Shield the front of a vertical belt axis, as far as the slide that reaches out round the cover allows. Quantity: 30 a year.

Zero is the lower edge of the axis's back plate, on its centre line.

- Two end caps, 85 mm wide and 8 mm thick, lie at −8 to 0 mm and 287 to 295 mm. Their front faces are flush with each other. Each has two M3 threads in that face, 20 mm either side of the centre, at mid-thickness.
- The slide has two arms that come forward past the cover. Their inner faces are 29.5 mm from the centre line, and over the full travel they sweep heights 47 to 245 mm.
- Behind, the slide runs 2 mm back from the caps' front faces. In front, its tool plate passes 5 mm ahead of them, and screw heads must clear it too.

It carries no load. It is in the operator's view.

The arms decide the outline. A cover of full width would block them, so this one is a T:

- **Stem:** 55 mm wide, from −8 to 248 mm, which leaves 2 mm to each arm. The arms' ways beside it, 15 mm wide, stay open.
- **Head:** 85 mm wide, from 248 to 295 mm. It starts 3 mm above the arms' highest point and closes the full width there. The inner corners have a 2 mm radius.

Only 5 mm are free in front. A 1.5 mm sheet and a 2.4 mm pan head take 3.9 mm and leave 1.1 mm. A flat sheet of that thickness spans the caps with nothing pressing on it, so it needs no folds, and along the stem a fold backward would meet the slide.

It is laser-cut from 5052. Four 3.4 mm holes take the M3 screws. The edges are broken 0.3 mm by hand because people touch them.

CAD program (CadQuery, mm):

```python
"""Z front cover."""

import cadquery as cq


def row(count, pitch, middle=0):
    """Evenly spaced places about a middle."""
    return [middle + (k - (count - 1) / 2) * pitch for k in range(count)]


CLEAR = {3: 3.4, 4: 4.5, 5: 5.5, 6: 6.6}
SHEET_BREAK = 0.3  # brushed by hand onto the cut edges of sheets and covers that are too large to tumble
LIGHT_SHEET = 1.5
Z_BASE = (85, 287, 8)
Z_CAP_T = 8
Z_COVER_SCREWS = row(2, 40)
Z_COVER_W = 55
Z_LIFT, Z_EAR_Y = 20, 176  # the slide stands that far under the top of its travel; the middle of its ears
Z_CARRIAGE = (78, 98, 8)


def mirrored(half):
    """A whole outline from its right half."""
    return [*half, *[(-x, y) for x, y in reversed(half)]]


def z_cover_screws():
    return [(x, y) for x in Z_COVER_SCREWS for y in (-Z_CAP_T / 2, Z_BASE[1] + Z_CAP_T / 2)]


top, neck = Z_BASE[1] + Z_CAP_T, Z_EAR_Y + Z_LIFT + Z_CARRIAGE[1] / 2 + 3
half = [(Z_COVER_W / 2, -Z_CAP_T), (Z_COVER_W / 2, neck), (Z_BASE[0] / 2, neck), (Z_BASE[0] / 2, top)]
neck_corners = cq.selectors.BoxSelector(
    (-Z_COVER_W / 2 - 1, neck - 1, -1), (Z_COVER_W / 2 + 1, neck + 1, LIGHT_SHEET + 1)
)

cover = (
    cq.Workplane("XY")
    .polyline(mirrored(half))
    .close()
    .extrude(LIGHT_SHEET)
    .edges("|Z")
    .edges(neck_corners)
    .fillet(2)
    .faces("|Z")
    .edges()
    .chamfer(SHEET_BREAK)
    .faces(">Z")
    .workplane(origin=(0, 0, 0))
    .pushPoints(z_cover_screws())
    .hole(CLEAR[3])
)

result = cover
```
